Sheets of this part, bonded into a 90 mm stack, form the stator iron of a four-pole motor.

- 540,000 sheets a year, for 3,000 stacks
- Rotor 29.2 mm across, running at 4,500 rpm; field frequency 150 Hz
- Aluminium tube with a 56 mm bore (0 / -0.02), which must grip the stack up to about 120 °C
- Winding: twelve coil sides, one every 30° from 15°, each of 47 turns of 0.71 mm wire, drawn in from the bore; insulation 0.25 mm thick round each
- Dowel 3 mm wide at 270°, its inner end at 26.3 mm radius
- Two 1.2 mm leads side by side pass along the outside at 210°
- Peak torque 5.5 N m

At 150 Hz, 0.5 mm M400-50A sheet keeps iron loss modest, and 540,000 pieces call for a progressive die. The strip brings its own bonding varnish.

A 30 mm bore leaves 0.4 mm to the rotor. The teeth are parallel, 3.7 mm wide. The slots between them run from 15.8 to 23.3 mm radius, with 2.5 mm corners, and open to the bore through 2.2 mm mouths that admit the wire a few turns at a time. Behind them 4.75 mm of yoke returns the flux.

Two notches, 3.4 mm wide, reach in to 26.1 mm radius: one clears the dowel, the other takes the leads. Both lie behind teeth, where the iron is deepest.

The rim finishes at 56.09 mm, 0.07 to 0.11 tight in the tube, since heat takes about 0.06 away. Punching can't hold that band, so the rim is blanked with stock and ground on the baked stack.

The model, in build123d:

```python
"""Stator lamination."""

from math import cos, radians, tan
from build123d import *

STATOR_D = 56
STATOR_BORE = 30
SHEET = 0.5
SHRINK = 0.09  # 0.07 at the least, of which a tube at 120 C takes 0.06 away
PIN_ANGLE = 270
SLOTS, TOOTH_W, SLOT_MOUTH = 12, 3.7, 2.2
SLOT_PITCH = 360 / SLOTS
SLOT_IN, SLOT_OUT, SLOT_R = 15.8, 23.3, 2.5  # a flat bottom with round corners
NOTCH_W, NOTCH_DEPTH = 3.4, 1.9
LEAD_ANGLE = 210  # this notch is the way for the two leads


def slot_half_width(u, inset=0):
    """From a slot's middle to its flank, u from the axis: the teeth have parallel sides."""
    half = radians(SLOT_PITCH / 2)
    return u * tan(half) - (TOOTH_W / 2 + inset) / cos(half)


def slot_shape(start, inset=0, turn=0):
    """A slot along +x from start outward, less inset at its flanks and its bottom."""
    flank = [(u, slot_half_width(u, inset)) for u in (start, SLOT_OUT - inset)]
    with BuildSketch() as slot:
        Polygon(*[(u, -v) for u, v in flank], *flank[::-1], align=None)
        fillet(slot.vertices().group_by(Axis.X)[-1], SLOT_R - inset)
    return slot.sketch.rotate(Axis.Z, turn)


slot = slot_shape(SLOT_IN)
with BuildPart() as lamination:
    with BuildSketch():
        Circle((STATOR_D + SHRINK) / 2)
        Circle(STATOR_BORE / 2, mode=Mode.SUBTRACT)
        with PolarLocations(0, SLOTS, SLOT_PITCH / 2):
            add(slot, mode=Mode.SUBTRACT)
        with PolarLocations(STATOR_BORE / 2, SLOTS, SLOT_PITCH / 2):
            Rectangle(3, SLOT_MOUTH, mode=Mode.SUBTRACT)
        with Locations([Rot(0, 0, angle) * Pos(STATOR_D / 2, 0) for angle in (LEAD_ANGLE, PIN_ANGLE)]):
            RectangleRounded(2 * NOTCH_DEPTH, NOTCH_W, 0.6, mode=Mode.SUBTRACT)
    extrude(amount=SHEET)

result = lamination.part
```
